This part carries the motor behind a vertical slide housing. Datum: x from the housing's middle, y back from its rear face, z up from the motor's face.

The motor is a NEMA 17 of 0.57 kg that hangs below with its shaft up, on x 17, y 24: pilot 22, M3 threads on a 31 mm square, 5 deep. Its pulley has a 23 mm flange. A 6 mm belt runs forward at z 13.5 to 19.5, through a window in the housing, to a screw 46 mm away. Belt tension must be adjustable.

The housing offers M4 screws from the front at x -30 and -12, z 11. A lid lies at z 21, with M4 screws at x -32 and -12, y 26, and a hose clip's M4 at x -22, y 41. A sheet hood wraps around, 81 mm wide inside with its rear wall at y 48.5, and M3 screws at x -32 and -12, z 10. Peak motor torque is 0.5 N m. We build 200 a year.

The belt window takes the right side of the housing, so the mount can only be bolted at the left. I leave that side as a solid block, which also holds the threads for lid, clip and hood. On the right, a pocket 41 mm wide and open to the front takes pulley and belt.

It is milled from 6061 in two set-ups, with the cross holes drilled in a jig. The pocket's floor is 4 mm thick, so M3 x 8 screws reach 4 mm into the motor's 5 mm threads.

The four motor holes are slots 6 mm long and the pilot hole is 25 mm long. Both let the motor slide 3 mm along the belt, while the 22.2 mm width of the pilot slot keeps it in line.

At 80.4 mm wide the block clears the hood by 0.3 mm a side. Its rear corners are rounded by 2 mm to pass the hood's inside bends. Its 21 mm height brings the top level with the lid.

CAD program (FreeCAD, mm):

```python
"""Z motor mount. Carries the motor behind the housing; the slots tension the belt."""

import FreeCAD as App
import Part
from FreeCAD import Vector
import math

UP = Vector(0, 0, 1)
FRONT = Vector(0, -1, 0)
REAR = Vector(0, 1, 0)
PITCH = {3: 0.5, 4: 0.7, 5: 0.8, 6: 1, 8: 1.25, 10: 1.5}
TAP_DRILL = {3: 2.5, 4: 3.3, 5: 4.2, 6: 5, 8: 6.8, 10: 8.5}
CLEARANCE = {3: 3.4, 4: 4.5, 5: 5.5, 6: 6.6, 8: 9}
drill_point = 140


def screws(d, length, origin, points, way=UP):
    """A pattern of like screws: the points under their heads from the origin, and the way that the heads face."""
    return d, length, [origin + Vector(*p) for p in points], way


def grid(xs, ys, zs):
    return [(x, y, z) for x in xs for y in ys for z in zs]


def pair(half, middle=0):
    return (middle - half, middle + half)


seat_t = 6
nema17_holes = 31
nema17_pilot = 22
x_pose = -11
z_w = 84
z_h = 254
z_foot = 397
z_back_y = 596
screw_x = 17
z_motor_y = 30
z_motor_z = 233
z_mount_d = 48.5
z_mount_floor = 4
z_hood_t = 1.5
z_hood_play = 0.3
z_lid_t = 2
z_at = Vector(x_pose, z_back_y - seat_t, z_foot)
z_mount_at = z_at + Vector(0, seat_t, z_motor_z)
z_lid_at = z_at + Vector(0, 0, z_h)
hose_clip_at, hose_clip_t = z_lid_at + Vector(-22, 47, z_lid_t), 2
z_mount_screws = screws(4, 16, z_at, grid((-30, -12), [0], [z_h - 10]), FRONT)
z_hood_screws = screws(3, 8, z_mount_at, grid((-32, -12), [z_mount_d + z_hood_t], [10]), REAR)
z_lid_screws = screws(4, 10, z_lid_at, grid((-32, -12), [seat_t + 26], [z_lid_t]))
hose_clip_screws = screws(4, 12, hose_clip_at, [(0, 0, hose_clip_t)])


def block(xs, ys, zs):
    return Part.makeBox(xs[1] - xs[0], ys[1] - ys[0], zs[1] - zs[0], Vector(xs[0], ys[0], zs[0]))


def slot(length, width, point, span):
    """A slot that runs along y, centred on the point."""
    x, y = point
    z = span[0]
    r, s = width / 2, (length - width) / 2
    a, b = Vector(x + r, y - s, z), Vector(x + r, y + s, z)
    c, d = Vector(x - r, y + s, z), Vector(x - r, y - s, z)
    outline = Part.Wire([
        Part.LineSegment(a, b).toShape(),
        Part.Arc(b, Vector(x, y + s + r, z), c).toShape(),
        Part.LineSegment(c, d).toShape(),
        Part.Arc(d, Vector(x, y - s - r, z), a).toShape(),
    ])
    return Part.Face(outline).extrude(Vector(0, 0, span[1] - span[0]))


def tapped(origin, *patterns):
    """Tapped holes for these screws: blind, with the thread two pitches past the tip and the drill two more."""
    holes = []
    for d, length, places, way in patterns:
        thread, r = length + 2 * PITCH[d], TAP_DRILL[d] / 2
        drilled = thread + 2 * PITCH[d]
        down = way * -1
        for place in places:
            p = place - origin
            hole = Part.makeCylinder(d / 2, thread, p, down)
            drill = Part.makeCylinder(r, drilled - thread, p + down * thread, down)
            tip = Part.makeCone(r, 0, r / math.tan(math.radians(drill_point / 2)), p + down * drilled, down)
            holes.append(hole.fuse(drill).fuse(tip))
    return holes


motor_y, h = z_motor_y - seat_t, z_h - z_motor_z

part = block(pair(z_w / 2 - z_hood_t - z_hood_play), (0, z_mount_d), (0, h))
rear_corners = [e for e in part.Edges
                if abs(e.CenterOfMass.z - h / 2) < 0.01 and abs(e.CenterOfMass.y - z_mount_d) < 0.01]
part = part.makeFillet(z_hood_t + 0.5, rear_corners)

pocket = block(pair(20.5, screw_x), (-9, motor_y + 21), (z_mount_floor, h))
corners = [e for e in pocket.Edges if abs(e.CenterOfMass.z - (z_mount_floor + h) / 2) < 0.01]
part = part.cut(pocket.makeFillet(3.5, corners))

part = part.cut(slot(nema17_pilot + 3, nema17_pilot + 0.2, (screw_x, motor_y), (0, h)))
for x, y, _ in grid(pair(nema17_holes / 2, screw_x), pair(nema17_holes / 2, motor_y), [0]):
    part = part.cut(slot(6, CLEARANCE[3], (x, y), (0, z_mount_floor)))
for hole in tapped(z_mount_at, z_mount_screws, z_hood_screws, z_lid_screws, hose_clip_screws):
    part = part.cut(hole)

result = part.removeSplitter()
Part.show(result)
```
